The base of a floor-standing laboratory printer has an upright at each corner.
- The upright's lower end is the datum. The cabinet's upper half rests on its top, 790 mm above.
- Horizontal 50 mm square steel tubes butt against two adjacent faces, from 0 to 50 mm and from 740 to 790 mm, and are welded on. Their sides should lie flush with the upright.
- A sheet skin is welded to the outer side.
- A 10 mm caster plate, welded to the lower horizontal tubes, lies under the lower end. The caster's middle is 42 mm and 25 mm inward of the upright's, and its wheel swivels round that at 40 mm.
- The machine weighs up to 500 kg. On an uneven floor two opposite uprights carry all of it, 2.5 kN each.
- People push the machine sideways with 500 N, shared by four uprights.
- Indoor use; 160 a year.

The end load is small as plain compression, so its offset at the caster, the sideways push and the welded joints decide the section. I take 50 x 50 x 2.5 mm square tube in S235: it lies flush with the horizontal tubes and gives them flat faces to weld to.

Compression is 2,500 N / 459 mm² = 5.4 MPa. The caster adds bending: with its wheel swung inward by 28 mm each way, the load sits 70 mm and 53 mm off the upright's axis. If the upright took all of this and the horizontal tubes none, it would see 2,500 x (70 + 53) / 6,780 mm³ = 45 MPa. Under the push each upright takes 125 N. With both ends held by the cross tubes, the bending moment is 125 x 790 / 2 = 49,400 N mm, or 7.3 MPa. The upright's own bending moves the top about 0.15 mm; the cross tubes, of the same section and up to 1,018 mm long, bend too and add about 0.2 mm. All the stresses together come to 58 MPa, a quarter of the steel's 235 MPa. A thinner wall would carry this too, but 2.5 mm is easier to weld without burning through.

The piece is a plain 790 mm length with square-sawn ends and no holes. Length and squareness are all the saw has to hold, and the welding jig sets the rest. It is coated with the finished frame.

CAD program (OpenSCAD, mm):

```openscad
// Frame leg, lying along x with its middle at the origin; its lower end is at x = -395.

$fn = 96;

WAIST = 902;
TUBE = 50;
TUBE_WALL = 2.5;
TUBE_RADIUS = 5;
CASTER_HEIGHT = 102;
CASTER_PLATE = 10;
FRAME_FOOT = CASTER_HEIGHT + CASTER_PLATE;

module rounded_square(size, r) {
    offset(r = r)
        square(size - 2 * r, center = true);
}

// Square tube along x.
module tube(length) {
    rotate([90, 0, 90])
        linear_extrude(height = length, center = true)
            difference() {
                rounded_square(TUBE, TUBE_RADIUS);
                rounded_square(TUBE - 2 * TUBE_WALL, TUBE_RADIUS - TUBE_WALL);
            }
}

module frame_leg() {
    tube(WAIST - FRAME_FOOT);
}

frame_leg();
```
